Each banjo has 18 of these, so the shop needs 720 a year. A finger presses a steel string down behind one, and it sets the string's sounding length.

It sits across a flat rosewood board 39 mm wide, in a sawn slot 0.6 mm wide and 2 mm deep that is open at both ends. At the nut the strings run 1.3 mm above the board, and the fret must stay below that line. At the widest fret the outer strings lie 16.2 mm either side of the centre. The left hand slides along the board's edges all evening, so nothing may stick out there. Steel strings rub it constantly, and it must not lift when the wood shrinks.

Standard nickel silver fret wire fits the slot and resists wear from steel strings, so the only work is sawing to length and polishing. One length serves all 18 places.

The crown is a half round, 2 mm wide and 1 mm high. That leaves 0.3 mm under the strings' line at the nut. The tang is 0.5 mm thick and 1.5 mm deep, so it enters the 0.6 mm slot freely. Its barbs measure 0.8 mm across and bite 0.1 mm into each wall; glue backs them up.

At board level the fret is 37.5 mm long, 0.75 mm short of each edge. The ends are cut at 20° so the hand meets a slope. The crown's top still runs 2.2 mm past the outer strings' centres. The same cut makes the tang longer toward its foot, where it stops 0.2 mm inside the board's edge.

CAD program (CadQuery, mm):

```python
"""Fret."""

from math import radians, tan
import cadquery as cq

NECK_W = 39
FRET_L, FRET_W, FRET_BEVEL = 37.5, 2, 20
TANG_W = 0.5
TANG_H = 1.5
BARB_W = 0.8

fret = (
    cq.Workplane("YZ")
    .moveTo(FRET_W / 2, 0)
    .threePointArc((0, FRET_W / 2), (-FRET_W / 2, 0))
    .lineTo(-TANG_W / 2, 0)
    .lineTo(-TANG_W / 2, -TANG_H / 2)
    .lineTo(-BARB_W / 2, -TANG_H / 2)  # each row of barbs is drawn as one rib
    .lineTo(-TANG_W / 2, -TANG_H)
    .lineTo(TANG_W / 2, -TANG_H)
    .lineTo(BARB_W / 2, -TANG_H / 2)
    .lineTo(TANG_W / 2, -TANG_H / 2)
    .lineTo(TANG_W / 2, 0)
    .close()
    .extrude(NECK_W, both=True)
)

# bevelled ends, in side view
bevel = FRET_W * tan(radians(FRET_BEVEL))
side_view = (
    cq.Workplane("XZ")
    .polyline([
        (-FRET_L / 2 - bevel, -FRET_W),
        (FRET_L / 2 + bevel, -FRET_W),
        (FRET_L / 2 - bevel, FRET_W),
        (-FRET_L / 2 + bevel, FRET_W),
    ])
    .close()
    .extrude(FRET_W, both=True)
)

result = fret.intersect(side_view)
```
